Out of the front of a push-rod actuator stands a tube that guides the rod and ends its travel; the customer's plate goes over it, so all of it must pass a 22 mm hole. From the mounting face, the motor's M18 x 0.75 thread runs from 2 mm in front to 1.7 mm behind, a shim ring of 15 mm bore waits 2.17 mm behind for the tube's end to press on it and set the bearings' play, a lock ring 8 mm long follows the thread from 2 to 10 mm in front, and the tip is at 34.5 mm with a plastic guide, 8.2 x 5 mm, inside it that must resist 0.43 N m. The rod that slides in the guide is 6.3 mm across its ribs. The screw's 7.6 mm head travels up to 28.5 mm in front of the face and must stop there, with 600 N in a fault; 5,000 a year.

It is round almost everywhere, so it is turned from 6061 bar and anodised black. The back is an 18 mm flange threaded all along: one thread screws into the motor, adjusts the bearings and carries the lock ring. Two 1.6 mm holes in its front face take a pin spanner.

The tube is 10 mm outside and 8 mm inside, which clears the screw's head by 0.2 mm a side; a 600 N stop stresses it to 21 MPa. The stop itself is a 1 mm ledge with a 6.7 mm hole. The head lands on about 6.6 mm² of it, 91 MPa, well within this alloy.

In front of the ledge is the guide's 8.2 mm socket. Four countersunk 1.8 mm cross holes let the guide's plastic key into the wall. Spanner flats, 9.2 mm across, sit between those holes; they leave only 0.5 mm of wall, so the guide's mould has to back them. No fixed metric spanner fits 9.2 mm: it takes an adjustable one, or a 9 mm one ground out to 9.3 mm.

The part in build123d (millimetres):

```python
"""Nose. z = 0 is the tip, and Z points to the front: the mounting face is at z = -34.5. The flange is threaded all along: it screws into the motor and carries the lock ring."""

from math import cos, radians, sin, tan
from build123d import *

FRONT_L = 8.5
EDGE = 0.3  # usual lead-in and edge break
M18 = (18, 0.75)
SHEET = 0.5
STATOR_SHEETS = 44
CORE_SHEETS = 17
MAGNET_T = 2
BEARING_W = 6
SHOULDER_L = 0.5
WAVE_GAP = 0.33
SHIM_T = 1
RIB_SPAN = 6.3
STOP_BORE, STOP_T = 6.7, 1  # the front stop: a ledge behind the guide, which the screw's head meets
NOSE_TIP, NOSE_D, FLANGE_FACE, FLANGE_EDGE, NOSE_ROOT_R = 34.5, 10, 11.5, 0.5, 0.4
NOSE_FLATS = 9.2
NOSE_FLAT_L = 5.5
FLAT_TURN = 45
PIN_HOLE_D, PIN_HOLE_R, PIN_HOLE_DEPTH, PIN_SINK_D, PIN_TURN = 1.6, 7, 3, 2, 23
GUIDE_D, LUG_HEAD_D, LUG_AT = 8.2, 2.6, 2.6
LUG_D = 1.8  # the lugs are countersunk, so the guide's shrinkage draws them tight
GUIDE_L = 5
NOSE_BORE = 8
NOSE_RECESS_D = 14
NOSE_RECESS_L = 7
STACK_L, CORE_L = STATOR_SHEETS * SHEET, CORE_SHEETS * SHEET
STACK_FRONT = -FRONT_L
STACK_BACK = STACK_FRONT - STACK_L
MIDDLE = (STACK_FRONT + STACK_BACK) / 2
CORE_FRONT = MIDDLE + MAGNET_T / 2 + CORE_L
SLEEVE_FRONT = CORE_FRONT + SHOULDER_L + BEARING_W
NOSE_BACK = SLEEVE_FRONT + WAVE_GAP + SHIM_T
NOSE_L = NOSE_TIP - NOSE_BACK
DOWN = (Align.CENTER, Align.CENTER, Align.MAX)


def slope(angle):
    return tan(radians(angle))


def polar(r, angle):
    return r * cos(radians(angle)), r * sin(radians(angle))


def half_section(*points):
    """(radius, z) points, to be revolved about Z."""
    with BuildSketch(Plane.XZ) as section:
        Polygon(*points, align=None)
    return section.sketch


def drilled(d, depth, drill_d, drill_depth):
    """Section of a blind hole going down from z = 0: d (a thread's outside) to depth, then the drill and its point."""
    point = drill_depth + drill_d / 2 / slope(59)
    step = [(d / 2, -depth), (drill_d / 2, -depth)] if d > drill_d else []
    return half_section((0, 0), (d / 2, 0), *step, (drill_d / 2, -drill_depth), (0, -point))


def solid_of(section):
    with BuildPart() as round_body:
        revolve(section, Axis.Z)
    return round_body.part


LUG_ANGLES = [90 * k for k in range(4)]
PIN_HOLES = [polar(PIN_HOLE_R, PIN_TURN + side) for side in (0, 180)]


def guide_lugs():
    neck = (NOSE_D - LUG_HEAD_D + LUG_D) / 2
    with BuildPart() as lugs:
        with Locations(*[Pos(0, 0, -LUG_AT) * Rot(0, 0, angle) * Rot(0, 90, 0) for angle in LUG_ANGLES]):
            add(solid_of(half_section((0, RIB_SPAN / 2), (LUG_D / 2, RIB_SPAN / 2), (LUG_D / 2, neck), (LUG_HEAD_D / 2 + 1, NOSE_D / 2 + 1), (0, NOSE_D / 2 + 1))))
    return lugs.part


r, thread, flange, recess = NOSE_D / 2, M18[0] / 2, FLANGE_FACE - NOSE_TIP, NOSE_RECESS_L - NOSE_L
with BuildPart() as nose:
    with BuildSketch(Plane.XZ) as section:
        Polygon((GUIDE_D / 2, 0), (r - EDGE, 0), (r, -EDGE), (r, flange), (thread - FLANGE_EDGE, flange), (thread, flange - FLANGE_EDGE),
                (thread, FLANGE_EDGE - NOSE_L), (thread - FLANGE_EDGE, -NOSE_L), (NOSE_RECESS_D / 2, -NOSE_L), (NOSE_RECESS_D / 2, recess),
                (NOSE_BORE / 2 + EDGE, recess), (NOSE_BORE / 2, recess + EDGE), (NOSE_BORE / 2, -GUIDE_L - STOP_T),
                (STOP_BORE / 2, -GUIDE_L - STOP_T), (STOP_BORE / 2, -GUIDE_L), (GUIDE_D / 2, -GUIDE_L), align=None)
        fillet(section.vertices().sort_by_distance((r, flange))[0], NOSE_ROOT_R)
    revolve(axis=Axis.Z)
    # spanner flats, holes that key the guide, holes for a pin spanner
    with PolarLocations((NOSE_FLATS + NOSE_D) / 2, 2, FLAT_TURN):
        Box(NOSE_D, NOSE_D, NOSE_FLAT_L, align=DOWN, mode=Mode.SUBTRACT)
    add(guide_lugs(), mode=Mode.SUBTRACT)
    with Locations(*[(x, y, flange) for x, y in PIN_HOLES]):
        add(solid_of(drilled(PIN_HOLE_D, PIN_HOLE_DEPTH, PIN_HOLE_D, PIN_HOLE_DEPTH)), mode=Mode.SUBTRACT)
        Cone(0, PIN_SINK_D / 2, PIN_SINK_D / 2, align=DOWN, mode=Mode.SUBTRACT)

result = nose.part
```
